The battery current of a 48 V vehicle passes from its main fuse to a contactor, and from there to a second contactor in series. Each of these two steps needs a link between neighbouring terminals.

- The terminals are flat posts of 20 mm diameter with an M8 thread, at equal height, 38 mm apart.
- Beyond either post, other bare live metal can begin 38 mm from its centre. Beside the link between the two contactors, a bare live bar runs parallel to it at the same height, with its near edge 34 mm from the line through the posts. Keep at least 20 mm of air to both.
- Current: 250 A continuously, 320 A at peak.

The posts are in a dry, closed box that runs about 20 K above the air outside, and the vehicle shakes. We need 24 a year.

Over 38 mm a cable with two lugs would be stiffer to fit and have more joints to heat up, so the link is a flat bar. Copper keeps the loss small: 5 x 28 mm over 38 mm has about 5 µΩ, which is 0.3 W at 250 A.

The bar is 66 x 28 x 5 mm. At a screw hole the section is (28 - 9) x 5 = 95 mm², so it carries 2.6 A/mm² continuously and 3.4 at peak. The 28 mm width covers the whole 20 mm post, so all of its contact face is used.

Each end runs 14 mm past its hole. That leaves 24 mm of air to the next live part beyond it. To the bar beside the link between the contactors, the width leaves 34 - 14 = 20 mm, with nothing to spare, and the play in the screw holes could take 0.5 mm of that. So push this link away from that bar while its screws are tightened, which gives 20.5 mm.

Both holes are 9 mm for M8 and take up small errors between the two devices. The corners have a radius of 4 mm. At 24 a year it is laser-cut from sheet, without a punch.

The model, in build123d:

```python
"""Fuse bar, drawn at its place in the vehicle: its holes are at (40, -690) and (78, -690), and its underside, which lies on the posts, is at z = 0."""

import math
from build123d import *

CORE_D = 9
BAR_W = 24
BAR_T = 5
PLUS_H = 58
MINUS_H = 70
UNITS = {
    "Inverter": ((140, 160, 50), [(-105, -850), (105, -850)],
                 {"motor": (0, 0, 31), "signal": (28, 0, CORE_D), "can": (-45, -30, 4), "link": (45, -30, 4), "brake": (-45, 30, 4), "stop": (-45, -5, 4), "stop link": (45, -5, 4)}),
    "Steering drive": ((44, 92, 50), [(x, -1008) for x in (-160, -85, 85, 160)],
                       {"motor": (0, 32, 13), "sensor": (-10, 10, 6), "supply": (8, -8, 7), "can": (-11, -32, 4), "link": (11, -32, 4), "stop": (-13, -17, 4), "stop link": (13, 12, 4)}),
    "Fuse block": ((64, 92, 40), [(0, -1008)], {"plus": (-16, 34, 14), "minus": (16, 34, 14), 0: (-18, 10, 7), 1: (-18, -12, 7), 2: (18, -12, 7), 3: (18, 10, 7), "converter": (0, -34, 6)}),
    "Converter": ((76, 84, 45), [(-150, -1128)], {"plus": (20, 28, 6), "minus": (2, 30, 6), "controller": (20, 0, 4), "board": (-20, 14, 5), "relay": (-20, -20, 4)}),
    "Controller": ((92, 84, 40), [(-58, -1128)], {"supply": (-30, 0, 4), "traction": (-30, 28, 4), "steering": (-8, 28, 4), "relay": (14, 10, 4), "board": (30, 28, 4), "radio": (26, -28, 7),
                                                 "pendant": (0, -20, 7), "left end": (-34, -28, 5), "right end": (-18, -32, 5), "lock": (-10, 4, 6)}),
    "Safety relay": ((52, 84, 60), [(22, -1128)], {"left stop": (-17, 32, 6), "front stop": (0, 32, 6), "right stop": (17, 32, 6), "pilot": (-17, 16, 5), "traction": (0, 16, 4), 0: (17, 16, 5),
                                                  "steering": (-17, 0, 4), 1: (0, 0, 5), "board": (17, 0, 5), "controller": (-17, -16, 4), "radio stop": (0, -16, 6), "pendant stop": (17, -16, 6),
                                                  "supply": (-17, -32, 4), "rear stop": (17, -32, 6)}),
    "Contactor": ((84, 58, 48), [(14, -690), (-76, -690)], {"coil": (0, -18, 5)}),
    "Main fuse": ((100, 36, 40), [(114, -690)], {}),
    "Service fuses": ((64, 44, 40), [(-160, -700)], {"in": (21, 10, 9), "charge": (0, 10, 9), "key": (-21, 10, 6), "converter": (8, -12, 6)}),
}
POSTS = {"Inverter": [(0, -64, PLUS_H), (0, 64, MINUS_H)], "Contactor": [(-26, 0, PLUS_H), (26, 0, PLUS_H)], "Main fuse": [(-36, 0, PLUS_H), (36, 0, PLUS_H)]}
CLEAR = {3: 3.4, 5: 5.5, 6: 6.6, 8: 9, 10: 11, 12: 13.5, 16: 17.5}  # ISO 273 clearance holes


def moved(points, by):
    return [(p[0] + by[0], p[1] + by[1], *p[2:]) for p in points]


def posts(name, k):
    """Where terminal post k stands on each copy of a unit."""
    return [(x + POSTS[name][k][0], y + POSTS[name][k][1]) for x, y in UNITS[name][1]]


LINK_HOLES = posts("Contactor", 1)[:1] + posts("Main fuse", 0)


def outline(points):
    """A face in XY through corners (x, y) or (x, y, radius)."""
    ends = []
    for before, here, after in zip(points[-1:] + points[:-1], points, points[1:] + points[:1]):
        p = Vector(*here[:2])
        if len(here) < 3:
            ends.append((p, None, p))
            continue
        a, b = (Vector(*before[:2]) - p).normalized(), (Vector(*after[:2]) - p).normalized()
        half, r = math.radians(a.get_angle(b)) / 2, here[2]
        ends.append((p + a * (r / math.tan(half)), p + (a + b).normalized() * (r / math.sin(half) - r), p + b * (r / math.tan(half))))
    edges = []
    for (start, middle, end), (following, _, _) in zip(ends, ends[1:] + ends[:1]):
        if middle is not None:
            edges.append(Edge.make_three_point_arc(start, middle, end))
        if (following - end).length > 1e-6:
            edges.append(Edge.make_line(end, following))
    return facing_up(edges)


def facing_up(edges):
    face = Face(Wire(edges))
    return face if face.normal_at().Z > 0 else -face


def rounded(w, h, r, at=(0, 0)):
    return outline(moved([(-w / 2, -h / 2, r), (w / 2, -h / 2, r), (w / 2, h / 2, r), (-w / 2, h / 2, r)], at))


def rods(points, d, z0, z1, mode=Mode.ADD):
    with Locations(*[(x, y, (z0 + z1) / 2) for x, y in points]):
        Cylinder(d / 2, abs(z1 - z0), mode=mode)


def holes(points, d, z0, z1):
    rods(points, d, z0, z1, Mode.SUBTRACT)


def bar_between(a, b):
    return rounded(abs(b[0] - a[0]) + BAR_W + 4, abs(b[1] - a[1]) + BAR_W + 4, 4, ((a[0] + b[0]) / 2, (a[1] + b[1]) / 2))


with BuildPart() as p:
    extrude(bar_between(*LINK_HOLES), BAR_T)
    holes(LINK_HOLES, CLEAR[8], 0, BAR_T)

result = p.part
```
